A bearing of 19 mm outside diameter sits in the mouth of an aluminium bore, and this piece has to hold its outer ring hard against a shoulder, whatever that ring's width tolerance, against up to 100 N of thrust. From the bearing's face outwards the bore is plain for the first 1.5 mm, then threaded M20 x 0.75 to its mouth at 5.4 mm, beyond which nothing may project; a spacer of 10.4 mm diameter turns through the middle and must go in afterwards, as must a gear whose hub and shim, 12 mm across, turn in the last 1.5 mm before the mouth, and the bearing's inner ring is 11.5 mm across. It is fitted from the mouth with a tube spanner, 300 times a year.

A threaded ring follows the bearing's real width, which a snap ring in a fixed groove can't do. It is turned and threaded from 303 stainless bar, then slotted.

It is 5.2 mm long and so stays 0.2 mm inside the mouth. The first 2 mm are a plain nose of 18.9 mm, which passes the unthreaded end of the bore and presses only on the outer ring. A 45 degree step leads up to the thread. About 2.6 mm of full thread remains, some three and a half turns, which is ample for 100 N.

The 16 mm bore leaves a 2 mm wall, thread included. It clears the turning spacer by 2.8 mm all round, the gear's hub and shim by 2 mm, and stays off the inner ring. One cut across the outer face, 3 mm wide and 1.2 mm deep, makes both spanner slots in a single pass.

The part in CadQuery (millimetres):

```python
"""Input lock ring."""

import cadquery as cq

GEAR_BEARING_D = 19
LOOSE = 0.05
INPUT_LOCK_D = 20
LOCK_L, LOCK_NOSE_L, LOCK_WALL, LOCK_SLOT_W, LOCK_SLOT_DEPTH = 5.2, 2, 2, 3, 1.2
LOCK_CHAMFER = 0.2


def lock_section(thread_d, bearing_d):
    nose, bore = bearing_d / 2 - LOOSE, thread_d / 2 - LOCK_WALL
    return [
        (bore, LOCK_CHAMFER),
        (bore + LOCK_CHAMFER, 0),
        (nose - LOCK_CHAMFER, 0),
        (nose, LOCK_CHAMFER),
        (nose, LOCK_NOSE_L),
        (thread_d / 2, LOCK_NOSE_L + thread_d / 2 - nose),
        (thread_d / 2, LOCK_L),
        (bore, LOCK_L),
    ]


thread_d = INPUT_LOCK_D
bearing_d = GEAR_BEARING_D

ring = (
    cq.Workplane("XZ")
    .polyline(lock_section(thread_d, bearing_d))
    .close()
    .revolve(360, (0, 0, 0), (0, 1, 0))
)
slot = cq.Workplane("XY", origin=(0, 0, LOCK_L)).box(2 * thread_d, LOCK_SLOT_W, 2 * LOCK_SLOT_DEPTH)

result = ring.cut(slot)
```
